Two of these stand upright in each pedestal of a balancing machine and carry a bridge with the rotor on it, stiff in height but yielding across the rotor's axis, so that a force sensor can read the unbalance. From the stand's shoulder, the datum, the stand offers an upright face up to 50 mm and the bridge one in line with it from 174 to 224 mm, where it also rests on the part; M10 threads lie on the centre line at 13, 37, 187 and 211 mm, and pairs of 6 mm dowels, 28 mm apart, at 25 and 199 mm. A pair bears 180 kg, must keep its sideways resonance above three times the top speed of 18.3 Hz, and may take an estimated knock of 11 kN sideways; covers 45 mm apart enclose it, and 120 are needed a year.

The thickness of the web settles both stiffness and strength. Between two end pads it is 124 mm long, 43 mm wide and 16 mm thick, so a pair gives 2 x 210,000 x 43 x 16³ / 124³ = 38.8 kN/mm. With 180 kg that is 74 Hz, four times the top speed; a web of 12 mm would give 48 Hz, too low.

If the pair took the whole knock, each web would see 5,500 x 62 / 1,835 = 186 MPa at its ends. Hardened 42CrMo4 bears that with ample reserve, and fillets of 5 mm ease the corners where web and pads meet.

The plate is milled and ground. At 224 mm long it fills the height from shoulder to bridge, so the weight goes through its ends and not through the screws. The pads are 22 mm thick and sink the screw heads flush. Holes of 6.1 mm slip over the dowels and locate the bridge within 0.1 mm. The width leaves 1 mm to each cover.

The model, in CadQuery:

```python
"""Spring plate."""

import cadquery as cq

BOTH = (-1, 1)
CLEAR = {3: 3.4, 4: 4.5, 5: 5.5, 6: 6.6, 8: 9, 10: 11, 12: 13.5, 16: 17.5, 20: 22}  # clearance holes, ISO 273
FRAME_T = 45
SPRING_L = 224
SPRING_PAD = 50
SPRING_T = 22
SPRING_WEB = 16
SPRING_FILLET = 5
SPRING_HOLES = (13, 37, SPRING_L - 37, SPRING_L - 13)
SPRING_DOWEL_X = 14
SPRING_DOWEL_HOLE = 6.1
SPRING_DOWEL_Z = (SPRING_PAD / 2, SPRING_L - SPRING_PAD / 2)

waist = SPRING_T - SPRING_WEB
relief = (
    cq.Workplane("XY", origin=(0, SPRING_PAD, 0))
    .box(FRAME_T - 2, SPRING_L - 2 * SPRING_PAD, waist, centered=(True, False, False))
    .faces(">Z")
    .edges("|X")
    .fillet(SPRING_FILLET)
)

# stands on y = 0; its outer face is at z = SPRING_T
spring = (
    cq.Workplane("XY")
    .box(FRAME_T - 2, SPRING_L, SPRING_T, centered=(True, False, False))
    .cut(relief)
    .copyWorkplane(cq.Workplane("XY", origin=(0, 0, SPRING_T)))
    .pushPoints([(0, y) for y in SPRING_HOLES])
    .cboreHole(CLEAR[10], 18, 10)
    .copyWorkplane(cq.Workplane("XY", origin=(0, 0, SPRING_T)))
    .pushPoints([(s * SPRING_DOWEL_X, y) for y in SPRING_DOWEL_Z for s in BOTH])
    .hole(SPRING_DOWEL_HOLE)
)

result = spring
```
